We need 200,000 a year of the walls of a 480 V power module, at most 23 mm wide and flame rated V-0, which hold two liquid fills until they cure and take 3 Nm of terminal twist from the lid. With heights from the heat sink and lengths from the middle, a 90.8 × 18.7 mm metal base (top at 3.04 mm) is sealed underneath by a 0.3 mm bead, and rivets at ±40 mm have 9.3 mm barrels and 11.2 mm flanges whose undersides are at 6.5 mm; the lid rests at 21.5 mm, or 24 mm beyond 30 mm at one end, and its 4.4 mm wide end hooks pull up at 14.15 mm with barbs reaching ±32.8 mm. Gel rises to 12.5 mm everywhere, but the epoxy above it, up to 17 mm, must stay round three risers 6.6 mm behind the centreline, whose feet run forward below 10.2 mm.

Glass-filled PBT in a V-0 grade insulates and stays stiff when warm. It is injection moulded in two halves, without slides, so every undercut must open up or down.

The hooks' ledges are therefore the tops of channels cored from below, at 14.3 mm, and each barb catches 0.5 mm. The main walls run from about 1.3 mm at the top to 1.7 mm at the foot, with 0.6° of draft.

A dam 1.2 mm thick crosses the room from 11 to 17.5 mm. It clears the risers' feet by 0.8 mm, dips 1.5 mm into the gel, and leaves a strip just over 4 mm wide for the epoxy.

The end shelves are 3.16 mm thick. The rivets' barrels stand on the base and hold the flanges 3.46 mm above it, which leaves a 0.3 mm gap that the bead fills while it is wet. Their 9.6 mm holes leave 0.8 mm of flange overlap all round. The rim stops 1 mm above the sink, so that only the metal base touches it.

CAD program (CadQuery, mm):

```python
"""Frame."""

from math import radians, tan
import cadquery as cq

LENGTH = 93
WIDTH = 20.8
MOUNT_PITCH = 80
MOUNTS = [(side * MOUNT_PITCH / 2, 0) for side in (-1, 1)]
WALL, DRAFT, PLAY = 1.3, 0.6, 0.1
SIDE_PLAY, END_PLAY = 0.15, 0.2  # a side, across and along the mouldings
BASE_L, BASE_W, BASE_R = 90.8, 18.7, 1.2
BASE_T = 3.04
BARREL_D = 9.3
RIM_Z, SHELF_Z, CHEEK_Z, SEAM_Z, STEP_Z = 1, 6.5, 12, 21.5, 24
BOX_L, CORNER_R, STEP_X, STEP_RUN = 67.4, 2.2, 29.5, 0.5
ROOM_L, ROOM_W, INSIDE_R = BOX_L - 2 * WALL, 17.8, 0.6
CORING_L, CORING_W, CORING_Y = 8, 2.2, 7.5  # under the shelves
SILL_W, SILL_Z = 15.8, 4.5  # the opening between the sills that lie on the bead
BEAD_T = 0.3
BED_Z = BASE_T + BEAD_T
DAM_Y, DAM_T, DAM_Z, DAM_H = 4, 1.2, 11, 6.5  # dips in the gel and keeps the epoxy round the risers
BARB = 0.5
CATCH_Z = 14.3
CHANNEL_L, CHANNEL_W, SHUT_OFF = 4, 5, 0.4
SLOPE = tan(radians(DRAFT))
SEAM = [(-BOX_L / 2, SEAM_Z), (STEP_X, SEAM_Z), (STEP_X + STEP_RUN, STEP_Z), (BOX_L / 2, STEP_Z)]


def rounded(length, width, radius):
    return cq.Sketch().rect(length, width).vertices().fillet(radius)


def drafted(length, width, radius, z, end_z, slope=SLOPE):
    """A rounded block of the given size at z that narrows towards end_z, or widens if the slope is negative."""
    inset = slope * abs(end_z - z)
    return (
        cq.Workplane("XY", origin=(0, 0, z))
        .placeSketch(
            rounded(length, width, radius),
            rounded(length - 2 * inset, width - 2 * inset, radius - inset).moved(
                cq.Location((0, 0, end_z - z))
            ),
        )
        .loft(ruled=True)
    )


def frame_underside():
    """The baseplate's seat, the channels at whose tops the lid's hooks catch, the coring, and the way under the dam."""
    room = drafted(BASE_L + 2 * END_PLAY, BASE_W + 2 * SIDE_PLAY, BASE_R + PLAY, BED_Z, RIM_Z, -SLOPE)
    channels = (
        cq.Workplane("XY", origin=(0, 0, BED_Z))
        .rarray(ROOM_L + 2 * (BARB + PLAY) - CHANNEL_L, 1, 2, 1)
        .rect(CHANNEL_L, CHANNEL_W)
        .extrude(CATCH_Z - BED_Z, taper=DRAFT)
    )
    room = room.union(channels)
    coring = drafted(CORING_L, CORING_W, INSIDE_R, BED_Z, SHELF_Z - WALL)
    for x, _ in MOUNTS:
        for y in (-CORING_Y, CORING_Y):
            room = room.union(coring.translate((x, y, 0)))
    dam_way = (
        cq.Workplane("XY", origin=(0, DAM_Y, BED_Z))
        .rect(ROOM_L, DAM_T + 2 * SHUT_OFF)
        .workplane(offset=DAM_Z - BED_Z)
        .rect(ROOM_L - 2 * SLOPE * (DAM_Z - BED_Z), DAM_T)
        .loft()
    )
    return room.union(dam_way)


def frame_room():
    sills = (
        cq.Workplane("XY")
        .rarray(1, SILL_W + WALL, 1, 2)
        .box(ROOM_L, WALL, SILL_Z, centered=(True, True, False))
    )
    return drafted(ROOM_L, ROOM_W, INSIDE_R, STEP_Z, BASE_T).cut(sills)


def make_frame():
    frame = drafted(LENGTH, WIDTH, CORNER_R, RIM_Z, STEP_Z)
    profile = (  # sloping cheeks and the stepped seam
        cq.Workplane("XZ")
        .polyline([(-LENGTH / 2, 0), (LENGTH / 2, 0), (LENGTH / 2, CHEEK_Z), *SEAM[::-1],
                   (-LENGTH / 2, CHEEK_Z)])
        .close()
        .extrude(WIDTH, both=True)
    )
    frame = frame.intersect(profile)
    # mounting shelves
    shelf = drafted(LENGTH - BOX_L, ROOM_W, INSIDE_R, SHELF_Z, SHELF_Z + STEP_Z, -SLOPE)
    shelf_x = LENGTH / 2 + SLOPE * (STEP_Z - SHELF_Z)
    for x in (-shelf_x, shelf_x):
        frame = frame.cut(shelf.translate((x, 0, 0)))
    barrels = cq.Workplane("XY").pushPoints(MOUNTS).circle(BARREL_D / 2 + SIDE_PLAY).extrude(STEP_Z)
    frame = frame.cut(barrels).cut(frame_room())
    dam = (
        cq.Workplane("XY", origin=(0, DAM_Y, DAM_Z))
        .rect(ROOM_L + WALL, DAM_T)
        .extrude(DAM_H, taper=DRAFT)
    )
    return frame.union(dam).cut(frame_underside())


result = make_frame()
```
